- Hand knob for a quarter-turn vacuum valve on an oven's front.
- Datum: the end of the valve's stem; distances run back toward the panel.
- Stem: M4 thread in its end. A brass hexagon hub, 17 mm across flats and 12 mm long, sits on it with its front level with the datum.
- Panel face: 31 mm behind the datum.
- Torque: up to 1.5 N m, with dry or gloved fingers.
- Neighbours: a second knob 101 mm away, and a 49 mm gauge 90 mm away on the other side; fingers must fit between.
- A 48 mm disc, 2 mm thick, marks the position and hides the screw.
- Ethanol wipes, room temperature.
- 600 a year.

At 66 mm across, 1.5 N m takes 1,500 / 66 = 23 N from thumb and finger, and 35 mm stays free between the two knobs. Eight flutes, 3 mm deep, and fine grooves on the lobes give gloved fingers a hold.

A hollow ABS moulding suits 600 a year of such a shape. The skin is 3 mm thick, 2 mm under the disc, and follows the flutes inside, so it cools fairly evenly. The outside has 1° of draft and the whole knob is 24 mm deep.

Inside, a hexagonal boss takes the brass hub with 0.2 mm of play a side at its mouth, where the wall is 2.8 mm. The hexagon spreads the torque over six faces of soft plastic. A 3 mm floor lies on the stem's end, and an M4 screw clamps it there from a well in the front.

The marking disc drops into a recess 48.4 mm wide and 1 mm deep, over the screw.

The model, in CadQuery:

```python
"""Knob. Z runs from its back rim toward the user; the stem's end, the brief's datum, is at z = 16."""

from math import cos, radians, tan
import cadquery as cq

KNOB_D = 66
KNOB_H = 24
KNOB_SEAT = 16
KNOB_WALL = 3
FLUTES = 8
DISC_D = 48
KNOB_HUB = 17
STEM_FLAT_L = 12


def knob_form(inset):
    r, height = KNOB_D / 2 - inset, KNOB_H - inset
    draft = height * tan(radians(1))
    form = (
        cq.Workplane(obj=cq.Solid.makeCone(r, r - draft, height))
        .faces(">Z")
        .edges()
        .chamfer(2 - inset / 3)
    )
    flute = cq.Solid.makeCone(9 + inset, 9 + inset + draft, height)
    flutes = (
        cq.Workplane("XY")
        .polarArray(KNOB_D / 2 + 6, 180 / FLUTES, 360, FLUTES)
        .eachpoint(lambda loc: flute.moved(loc))
    )
    return form.cut(flutes)


def hex_corners(flats):
    return flats / cos(radians(30))


knob = knob_form(0).cut(knob_form(KNOB_WALL))

groove = cq.Solid.makeCone(0.6, 1.1, KNOB_H)
for angle in (-5, 0, 5):  # fine grooves on each lobe
    knob = knob.cut(
        cq.Workplane("XY", origin=(0, 0, 2))
        .polarArray(KNOB_D / 2 + 0.1, angle, 360, FLUTES)
        .eachpoint(lambda loc: groove.moved(loc))
    )

boss_z = KNOB_SEAT - STEM_FLAT_L  # takes the hub
boss_h = STEM_FLAT_L + 2 * KNOB_WALL
boss_af = KNOB_HUB + 2 * KNOB_WALL
boss = (
    cq.Workplane("XY", origin=(0, 0, boss_z))
    .polygon(6, hex_corners(boss_af))
    .workplane(offset=boss_h)
    .polygon(6, hex_corners(boss_af + 2 * boss_h * tan(radians(1))))
    .loft(ruled=True)
)
socket = (
    cq.Workplane("XY", origin=(0, 0, boss_z))
    .polygon(6, hex_corners(KNOB_HUB + 0.4))
    .extrude(STEM_FLAT_L, taper=0.6)
)
pocket = cq.Workplane(
    obj=cq.Solid.makeCone(8, 8.2, 6, pnt=cq.Vector(0, 0, KNOB_SEAT + KNOB_WALL))
)
disc_seat = (
    cq.Workplane("XY", origin=(0, 0, KNOB_H - 1))
    .circle((DISC_D + 0.4) / 2)
    .extrude(1)
)
screw_hole = cq.Workplane("XY").circle(4.5 / 2).extrude(KNOB_H)

result = knob.union(boss).cut(socket).cut(pocket).cut(disc_seat).cut(screw_hole)
```
